- Job: keep the top of a gearbox from rocking sideways, by tying its motor flange to two side plates.
- Datum: motor axis at the rear face of the motor flange; x toward the gearbox, z up, mm.
- Motor flange: two M8 screws at y = ±51.3, z = 51.3. Behind it the motor's neck has a radius of 57.
- Side plates: inner faces at y = ±85. Each turns inward at the top with a 4 mm inner bend radius, and is clamped there between a lid above and this part below.
- Clamp screws, M8 from above: x = 72 and 128, y = ±70. The seat under the side plates' turned-in tops rises at 3°, from z = 84.5 to 87.4. No access from beneath.
- Load: up to 5.6 kN sideways, either way, if the gearbox's feet give no help.
- Need: 120 a year, indoors.

Two seats almost at right angles call for one sheet with one bend. It is 4 mm S235, laser-cut and folded through 87°, which leaves the upper seat on the lid's 3° slope.

The sideways force runs in the plane of both faces, where thin sheet is stiff. The upright flange is 132 mm wide and is cut out to a radius of 59 mm, so it passes the motor's neck with 2 mm to spare. The upper face spreads into two ears, one along each side plate. Their outer edges stop at y = ±81, where the plates' bend radius begins, so the ears lie flat.

Four M8 press nuts sit in the ears, as nobody can reach below them. The motor screws pass through 9 mm holes. That play lets the stay settle against both side plates before it is tightened, so it doesn't pull the gearbox over.

The part in build123d (millimetres):

```python
"""Gearbox stay. Ties the top of the gearbox to the side plates (the cheeks) and the lid, so that side loads can't rock it.
The motor's two upper screws hold it, and are tightened once its ears lie against both cheeks.
The brief's datum lies at x = 438, z = -87.25 here; the axes point the same way"""

from math import cos, radians, sin, tan
from build123d import *

SHAFT_R, SHAFT_Z = 680, 288
SHEET, BEND = 4, 4
OUTER = SHEET + BEND
CLEAR = {3: 3.4, 4: 4.5, 5: 5.5, 6: 6.6, 8: 9, 10: 11, 12: 13.5}
PRESS_NUT = {6: (8.7, 0.9, 11, 4), 8: (10.5, 1.4, 12.7, 5.5)}  # self-clinching: hole, shank, body, height
WALL_Z = 176
WALL_H = 187
LID_Z = WALL_Z + WALL_H
TONGUE_R = 487
TONGUE_SLOPE = 3
TONGUE_SCREWS = (510, 566)
TONGUE_SCREW_T = 70
CASE_HALF = 85
STAGES = (6, 4, 4)  # helical, bevel, helical
FIRST_D = 78
LAY_Z = -61
MOTOR_X, MOTOR_Z = -230, LAY_Z + FIRST_D / 2 * (1 + 1 / STAGES[2])
MOTOR_FLANGE_T = 12
MOTOR_PCD = 145
CHEEK_T = CASE_HALF + SHEET
CHEEK_BROW = 31
STAY_HALF, STAY_EDGE, STAY_ARCH = 66, 13, 59


def polar(radius, angle):
    return radius * cos(radians(angle)), radius * sin(radians(angle))


def both(half):
    """Points on the +y side, and their mirror images in the order that closes an outline."""
    return [*half, *((x, -y, *r) for x, y, *r in reversed(half) if abs(y) > 1e-6)]


def left_right(half):
    return [*half, *((-x, y, *r) for x, y, *r in reversed(half) if abs(x) > 1e-6)]


def ring(radius, count, start=0):
    return [polar(radius, start + 360 * k / count) for k in range(count)]


def setback(angle, radius=OUTER):
    """From a bend's sharp corner to where its radius begins."""
    return radius * tan(radians(angle / 2))


def outline(corners):
    """A polygon of (x, y) and (x, y, radius) corners."""
    with BuildSketch() as sketch:
        Polygon(*[c[:2] for c in corners], align=None)
        for x, y, *radius in corners:
            if radius:
                fillet(sketch.vertices().sort_by_distance((x, y, 0))[0], radius[0])
    return sketch.sketch


def drill(plane, points, d, depth):
    """Round holes in the part that is open, from a plane along its normal."""
    with BuildSketch(plane) as sketch:
        with Locations(*points):
            Circle(d / 2)
    extrude(sketch.sketch, amount=depth, dir=plane.z_dir, mode=Mode.SUBTRACT)


def panel(plane, corners, depth=SHEET, mode=Mode.ADD):
    """An outline on a plane, extruded along its normal."""
    extrude(plane * outline(corners), amount=depth, dir=plane.z_dir, mode=mode)


def fold(plane, start, end, angle):
    """Adds a bend to the sheet on plane, at the edge that has the sheet on its left. Returns the plane, folded with it."""
    a, b, normal = plane.from_local_coords(start), plane.from_local_coords(end), plane.z_dir
    axis = Axis(a + normal * OUTER, a - b) if angle > 0 else Axis(a - normal * BEND, b - a)
    revolve(Face(Wire.make_polygon([a, b, b + normal * SHEET, a + normal * SHEET])), axis, abs(angle))
    origin, x_dir, z_dir = (v.rotate(axis, abs(angle)) for v in (plane.origin - axis.position, plane.x_dir, normal))
    return Plane(axis.position + origin, x_dir, z_dir)


TONGUE = Plane((TONGUE_R, 0, 0), (cos(radians(TONGUE_SLOPE)), 0, sin(radians(TONGUE_SLOPE))), (-sin(radians(TONGUE_SLOPE)), 0, cos(radians(TONGUE_SLOPE))))
TONGUE_POINTS = both([(r - TONGUE_R, TONGUE_SCREW_T) for r in TONGUE_SCREWS])
MOTOR_POINTS = ring(MOTOR_PCD / 2, 4, 45)
STAY_POINTS = MOTOR_POINTS[:2]

under, turn, seat = TONGUE.offset(-2 * SHEET), 90 - TONGUE_SLOPE, SHAFT_R + MOTOR_X - MOTOR_FLANGE_T
back = (seat - under.origin.X) / under.x_dir.X + setback(turn, BEND)
flange = Plane((seat, 0, SHAFT_Z + MOTOR_Z - LID_Z), (0, 1, 0), (1, 0, 0))
(first, last), outside, inside = (r - TONGUE_R for r in TONGUE_SCREWS), CHEEK_T - OUTER, CHEEK_T - CHEEK_BROW
top, bottom = under.from_local_coords((back, 0, -BEND)).Z - flange.origin.Z, STAY_POINTS[0][1] - STAY_EDGE
with BuildPart() as stay:
    panel(under, both([(back, STAY_HALF), (back + 2 * OUTER, STAY_HALF, 20), (first - STAY_EDGE, outside, 20), (last + STAY_EDGE, outside, 4), (last + STAY_EDGE, inside, 4), (first, inside, 10)]))
    fold(under, (back, STAY_HALF), (back, -STAY_HALF), -turn)
    panel(flange, left_right([(STAY_HALF, bottom, 6), (STAY_HALF, top)]), -SHEET)
    drill(flange, [(0, 0)], 2 * STAY_ARCH, -SHEET)
    drill(flange, STAY_POINTS, CLEAR[8], -SHEET)
    drill(under, TONGUE_POINTS, PRESS_NUT[8][0], SHEET)

result = stay.part
```
